From a small pump near a tank's floor, disinfectant must rise into a tray above. Design the pipe between them.

Datum: the inside of the tray's floor. This floor is PP, 3 mm thick, with a hole of 12.1 mm for the pipe, and must be tight around it. The tray's liquid stands 59.5 mm above the datum. The pump's barb points up and ends 247.4 mm below the datum. A silicone hose of 11.4 mm bore is pushed over the barb and ends 231.4 mm below the datum; the pipe's lower end goes into it.

The pump gives 1 L/min and weighs 85 g. It hangs on the hose, 2 mm above the tank's floor. When it stops, the tray must not drain back through it. Water-based disinfectant all the time. 200 a year.

PP resists the disinfectant and can be hot-air welded to the PP tray, which makes the joint tight without a seal. The pipe is plain tube, sawn to length.

Its outer diameter of 12 mm fits the tray's hole and stretches the hose's 11.4 mm bore, so the hose grips. A wall of 2 mm stays stiff under the hose and leaves a bore of 8 mm. At 1 L/min the liquid rises at 16,700 / 50.3 = 330 mm/s, which costs the pump little pressure.

The upper end stands 69.5 mm above the tray's floor, 10 mm over the liquid. The tray therefore can't siphon back when the pump stops. The lower end lies 245.4 mm below the datum. That is 2 mm clear of the barb and 14 mm deep in the hose. Together this makes 314.9 mm.

The model, in CadQuery:

```python
"""Riser pipe. It stands upright with its lower end at z = 0; the brief's datum, the inside of the tray's floor, is at z = 245.4."""

import cadquery as cq

INCH = 25.4
PLATE = INCH / 4
WALL = 3
TANK_DECK_Z = 448
TANK_DECK_TOP = TANK_DECK_Z + PLATE
PAN_WALL = 2
TANK_WALL = 5
TANK_TOP = 835
TANK_PAD_GAP = 7
PAN_FLOOR = TANK_DECK_TOP + PAN_WALL
TANK_Z0 = PAN_FLOOR + TANK_PAD_GAP
SPACER = (6, 4.3, 12)  # across, bore, long
FLANGE_PLUS = 0.5
GASKET_GAP = (SPACER[2] - 2 * WALL - FLANGE_PLUS) / 2
LID_T = 10
LID_Z = TANK_TOP
LID_TOP = LID_Z + LID_T
TRAY_DEPTH = 75
TRAY_RIM = LID_TOP + GASKET_GAP + WALL
TRAY_FLOOR = TRAY_RIM - TRAY_DEPTH
ATOMISER_H = 27.5
LIQUID_LEVEL = TRAY_FLOOR + ATOMISER_H + 32
PUMP_H = 44
PUMP_BARB = 14
PUMP_GAP = 2
PUMP_Z = TANK_Z0 + TANK_WALL + PUMP_GAP + PUMP_H
RISER_D, RISER_WALL, RISER_Z0, RISER_Z1 = 12, 2, PUMP_Z + PUMP_BARB + 2, LIQUID_LEVEL + 10

pipe = (
    cq.Workplane("XY")
    .circle(RISER_D / 2)
    .circle(RISER_D / 2 - RISER_WALL)
    .extrude(RISER_Z1 - RISER_Z0)
)

result = pipe
```
